In a delivery robot a curved door turns about an upright axis in front of the load bin. Drinks spilt at the sill run through the door's slot, and circuit boards lie below. This part catches the liquid and leads it to a drain.

Datum: the door's axis and the top of the steel deck underneath.
- Liquid falls between radii 194 and 201, over 45° to each side of the middle.
- The covers' inner face stands at radius 201 as far as 38° to each side of the middle. From there it falls back, to about radius 206 at 42° and 207.5 beyond 45°.
- The door's lower edge sweeps past 31 mm above the deck and must not be touched.
- Drain: a tube of 10 mm bore, its end level with the deck's top, at radius 180 and 41° to one side.
- Hold 150 ml if the drain is blocked.
- Sugary drinks and cleaning agents; small dropped things too.
- 1,500 a year.

The part must close against covers whose position varies a little, so it is moulded in EPDM, which bends and stands up to water and cleaners.

- It is a 100° trough with 2 mm walls, 5° longer than the slot at each end.
- Inside it is 26 mm wide and 26 deep. Over a mean arc of 315 mm that holds about 0.21 litre.
- The outer wall ends in a thin lip, about 1 mm thick. It overlaps the covers by 1.5 mm, to bend against them and lead liquid running down their inside into the trough. An overlap of 0.4 mm would be too little: a rubber moulding varies by 0.5% or more, which is 1 mm at this radius.
- The lip reaches radius 202.5 as far as 38°, then follows the covers out to radius 207.5 at 42° and 209 from 45° to the ends. With radius 202.5 all along, it would stand up to 5 mm clear of them beyond 38°, and liquid could run past to the boards. As the lip bends up against the covers it stays clear of the door, whose face is at radius 199.
- The top is 28 mm above the deck, 3 mm under the door.
- A spout 12 mm long and 10 mm in diameter at its root plugs into the drain tube. Its bore is about 7 mm.
- The side walls lean 0.4 mm over their height, so the piece leaves a mould that opens up and down.

CAD program (CadQuery, mm):

```python
"""Gutter. Lies under the door's slot with its lip on the covers, and keeps spills and small things from the boards.
The origin lies on the door's axis at the ground, 503 below the deck's top; the middle of the slot is toward -y."""

import math
import cadquery as cq

WALL = 3
CAP_R = 204
DOOR_R = 199
DOOR_FOOT = 534
DECK_T = 3
DOOR_DECK_Z = 500
DOOR_DECK_TOP = DOOR_DECK_Z + DECK_T
GUTTER_R, GUTTER_ARC, GUTTER_WALL, GUTTER_TOP = 168, 100, 2, DOOR_FOOT - 3
GUTTER_LIP = (CAP_R - WALL + 1.5, 209)  # radius in the middle and at the ends: 1.5 beyond the covers' inner face
GUTTER_FLARE = [(30, 196), (42, 207.5), (55, 218.5)]  # bearing, radius: the line that takes the lip's edge from one to the other, between 38 and 45 degrees
DRAIN = (118, -136)
DRAIN_BORE = 10
SPOUT_L = 12


def polar(radius, bearing):
    return (radius * math.sin(math.radians(bearing)), -radius * math.cos(math.radians(bearing)))


def tan(angle):
    return math.tan(math.radians(angle))


def pin(at, way, d, length, taper):
    """A round boss or core pin from a point along a direction; it widens by taper degrees."""
    return cq.Solid.makeCone(d / 2, d / 2 + length * tan(taper), length, cq.Vector(*at), cq.Vector(*way))


UP = (0, 0, 1)
DOWN = (0, 0, -1)


def gutter_room(grow=0):
    """The room in the gutter, grown by a wall."""
    inner, outer, floor = GUTTER_R + GUTTER_WALL - grow, DOOR_R - WALL + grow, DOOR_DECK_TOP + GUTTER_WALL - grow
    lip, arc = GUTTER_LIP[1] + (grow - GUTTER_WALL) / 2, GUTTER_ARC + 2 * math.degrees((grow - GUTTER_WALL) / GUTTER_R)
    return (
        cq.Workplane(cq.Plane(origin=(0, 0, 0), xDir=polar(1, -arc / 2), normal=polar(1, -arc / 2 - 90)))
        .polyline([
            (inner, floor),
            (outer, floor),
            (outer + 0.4, GUTTER_TOP - 2 - grow / 2),
            (lip, GUTTER_TOP - grow / 4 - 0.1),
            (lip, GUTTER_TOP),
            (inner - 0.4, GUTTER_TOP),
        ])
        .close()
        .revolve(arc, (0, 0, 0), (0, 1, 0))
    )


# the lip's edge follows the covers
outline = (
    cq.Workplane("XY")
    .circle(GUTTER_LIP[0])
    .extrude(GUTTER_TOP + 1)
    .union(
        cq.Workplane("XY")
        .polyline([polar(r, -b) for b, r in GUTTER_FLARE[::-1]] + [polar(r, b) for b, r in GUTTER_FLARE])
        .close()
        .extrude(GUTTER_TOP + 1)
    )
)

result = (
    gutter_room(GUTTER_WALL)
    .union(cq.Workplane(obj=pin((*DRAIN, DOOR_DECK_TOP), DOWN, DRAIN_BORE, SPOUT_L, -0.5)))
    .intersect(outline)
    .cut(gutter_room())
    .cut(cq.Workplane(obj=pin((*DRAIN, DOOR_DECK_TOP - SPOUT_L), UP, DRAIN_BORE - 3, SPOUT_L + GUTTER_WALL, 0.5)))
)
```
